An installer reads and locks a valve's flow setting against this ring, which stays fixed while a pointer turns inside it; 270° is 100% and 324° is 120%. It drops into a 25 mm socket about 5 mm deep, with a 16.1 mm throat through the floor, a retaining groove 25.8 mm across and 1 mm high at the floor, and eleven 2 mm holes 1.5 mm deep on a 10.6 mm radius. The pointer fits its hexagonal drive in any of six positions and rests on the ring, 2.2 mm above the socket's floor. It carries two groups of three outward 60° teeth, 15° apart, reaching 11.6 mm radius; their points are 2.4 mm above the floor when locked and must come free after a 2 mm lift. Locking steps may not exceed 5% of full flow, and the ring must fit by hand in fine angular steps after a flow test, on pipework at up to 120 °C. Make 100,000 a year.

Seventy-two inward teeth give 5° steps, 1.9% of full flow, and the pointer's 15° spacing fits them. They stand between 11.0 and 11.8 mm radius and end 4.4 mm above the floor, level with the pointer's points at full lift. Their top edges are bevelled, which adds clearance there and leads the pointer back in.

Teeth, ticks and snaps in one piece suit an injection moulding in PA6, of a heat-stabilised grade to last at 120 °C, with the teeth along the pull.

Two opposite barbs, each 8 mm wide and 25.4 mm over their tips, snap into the groove; the ring bends oval as it goes in. Two pegs, 1.8 mm thick at the root and three holes apart, stop it turning, and fit the eleven holes in eleven positions. Eleven shares no factor with the six positions of the pointer's hexagonal drive, so the two together set the zero in steps of 5.5°.

Three barbs, 25.6 mm over their tips, would not go in by hand. The socket would squeeze each 0.3 mm inward until the ring is home, which takes a push of some 300 N, or 100 N a barb, and pegs beside the barbs would move in with them, though their holes leave only 0.1 mm. Lower barbs alone would not do: the ring has 0.1 mm of play all round, and would slip off a catch of 0.1 mm. Between two opposite barbs the ring bends three times as easily, and the squeeze is 0.2 mm, so that each takes 100 × 0.2 / 0.3 / 3 = 22 N, and both some 45 N. The ring's sides swell meanwhile until they meet the socket's wall, which raises the push to some 80 N; two thumbs can give that. At least 0.1 mm of catch remains. The pegs stand 49° to either side of one barb, where the ring moves less than 0.1 mm, and taper to 1.4 mm at their ends to find their holes.

The 2.2 mm floor carries thirteen ticks 27° apart, engraved 0.3 mm deep, bold at 0 and 100%.

The part in CadQuery (millimetres):

```python
"""Scale ring."""

from math import cos, radians, sin
import cadquery as cq

PRESET_PITCH = 3
SCALE_D, TEETH, TOOTH_TIP, TOOTH_ROOT, TOOTH_H, TOOTH_POINT = 25, 72, 11, 11.8, 2.2, 0.5
SCALE_H = 4.7
SCALE_FLOOR = 2.2
SCALE_BORE = 16.2
SNAPS = 2
SNAP_L = 8
SNAP_CATCH = 0.2
SNAP_H = 0.9
PEG_HOLES = 11
PEG_D = 2
PEG_END_D = 1.4
PEG_L = 1.2
PEG_R = 10.6
ENGRAVED = 0.3
STROKE = 2.25
MOST_STROKE = 2.7
PLAY = 0.05
MOULDED_PLAY = 0.2
FULL_TURN, MOST_TURN = (360 * stroke / PRESET_PITCH for stroke in (STROKE, MOST_STROKE))


def polar(radius, degrees):
    return radius * cos(radians(degrees)), radius * sin(radians(degrees))


def turned(corners):
    """The solid of a closed profile about the z axis."""
    return cq.Workplane("XZ").polyline(corners).close().revolve(360, (0, 0, 0), (0, 1, 0))


outside, tick = (SCALE_D - MOULDED_PLAY) / 2, FULL_TURN / 10
ticks, tooth_top = round(MOST_TURN / tick) + 1, SCALE_FLOOR + TOOTH_H

# the ring bends oval as they snap into the socket's groove; the pointer does not pull on them
catch = SCALE_D / 2 + SNAP_CATCH
barbs = turned([(0, 0), (outside - 2 * PLAY, 0), (catch, SNAP_H - 0.2), (catch, SNAP_H), (0, SNAP_H)]).intersect(
    cq.Workplane("XY").polarArray(SCALE_D / 2, 0, 360, SNAPS).rect(3, SNAP_L).extrude(SCALE_H)
)

scale_ring = turned(
    [
        (outside - PLAY, 0),
        (outside, SNAP_H),
        (outside - PLAY, SCALE_H),
        (SCALE_BORE / 2, SCALE_H),
        (SCALE_BORE / 2, 0),
    ]
).union(barbs)

floor = cq.Workplane("XY", origin=(0, 0, SCALE_FLOOR))
teeth = (
    floor.polyline([polar((TOOTH_ROOT, TOOTH_TIP)[k % 2], k * 180 / TEETH) for k in range(2 * TEETH)])
    .close()
    .extrude(TOOTH_H)
)
mouth = turned(
    [
        (0, tooth_top - TOOTH_POINT),
        (TOOTH_TIP - PLAY, tooth_top - TOOTH_POINT),
        (TOOTH_ROOT + PLAY, tooth_top),
        (TOOTH_ROOT + PLAY, SCALE_H),
        (0, SCALE_H),
    ]
)
scale_ring = scale_ring.cut(teeth).cut(mouth)

# a tick for each tenth from shut to 120%, bold at 0 and 100
fine = floor.polarArray(TOOTH_TIP - 1.2, 180, tick, ticks, fill=False).rect(1.8, 0.4).extrude(-ENGRAVED)
bold = floor.polarArray(TOOTH_TIP - 1.2, 180, FULL_TURN, 2, fill=False).rect(1.8, 0.9).extrude(-ENGRAVED)
scale_ring = scale_ring.cut(fine).cut(bold)

# two pegs, three holes apart, key it to the socket's floor; 49 degrees away from the barb at 180 degrees the squeezed ring hardly moves
peg = turned([(0, -PEG_L), (PEG_END_D / 2, -PEG_L), ((PEG_D - MOULDED_PLAY) / 2, 0), (0, 0)])
for side in (-1, 1):
    x, y = polar(PEG_R, 180 + side * 1.5 * 360 / PEG_HOLES)
    scale_ring = scale_ring.union(peg.translate((x, y, 0)))

result = scale_ring
```
